Leads pulled or kinked in the parcel send many servos back. This part guides the lead out of the case, closes the opening against dust and helps it stand a 10 N pull.

The datum is the case's end face at the lead's centre. Three wires, each 0.9 mm across, leave side by side and touching. The opening is 3.7 mm wide and 2.1 mm high, in a wall 1 mm thick. It is split near mid-height between two case pieces that close on the part from above and below; the lower one's wall is only 0.9 mm thick. Inside, the edge of a circuit board stands 2.0 mm behind the end face. The servo is put through a tight frame opening lead end first, so whatever stands out has to give way. 0 to 45 °C, grass and dust; 30,000 a year.

It must bend, seal and grip, which makes it rubber, moulded round a flat core for the wires.

The neck is 4 x 2.4 mm, 0.3 mm larger than the opening each way. When the case closes, it is squeezed, fills the gap and presses on the wires. Their slot is 2.7 x 0.9 mm, just the three side by side.

Behind the wall sits a flange of 4.8 x 3 mm. It laps the opening by about half a millimetre all round, which holds the rubber back when the lead is pulled. At 0.8 mm thick it ends 0.2 mm short of the board.

Outside, the body tapers from 4.8 x 3 to 4 x 2.4 mm over 3.6 mm, so it grows softer toward the tip and the wires bend in a curve, not at the wall's edge. It also folds aside in the frame. How much of the 10 N the grip on the wires takes needs a pull test.

The model, in CadQuery:

```python
"""Strain relief. Origin on the case's end face, in the middle of the lead."""

import cadquery as cq

SLEEVE_WALL = 1
WIRE_D = 0.9  # 28 AWG
RELIEF_L, RELIEF_ROOT, RELIEF_TIP, RELIEF_R = 3.6, (4.8, 3), (4, 2.4), 0.3
RELIEF_NECK = (4, 2.4)
RELIEF_FLANGE_T = 0.8

root = cq.Sketch().rect(*RELIEF_ROOT).vertices().fillet(RELIEF_R)
tip = cq.Sketch().rect(*RELIEF_TIP).vertices().fillet(RELIEF_R)

relief = (
    cq.Workplane("YZ")
    .placeSketch(root, tip.moved(cq.Location(cq.Vector(0, 0, RELIEF_L))))
    .loft()
)
# Neck in the notch, and a flange behind the wall
neck = cq.Workplane("YZ").rect(*RELIEF_NECK).extrude(-SLEEVE_WALL)
flange = (
    cq.Workplane("YZ", origin=(-SLEEVE_WALL, 0, 0))
    .placeSketch(root)
    .extrude(-RELIEF_FLANGE_T)
)
lead = cq.Workplane("YZ").slot2D(3 * WIRE_D, WIRE_D).extrude(2 * RELIEF_L, both=True)

result = relief.union(neck).union(flange).cut(lead)
```
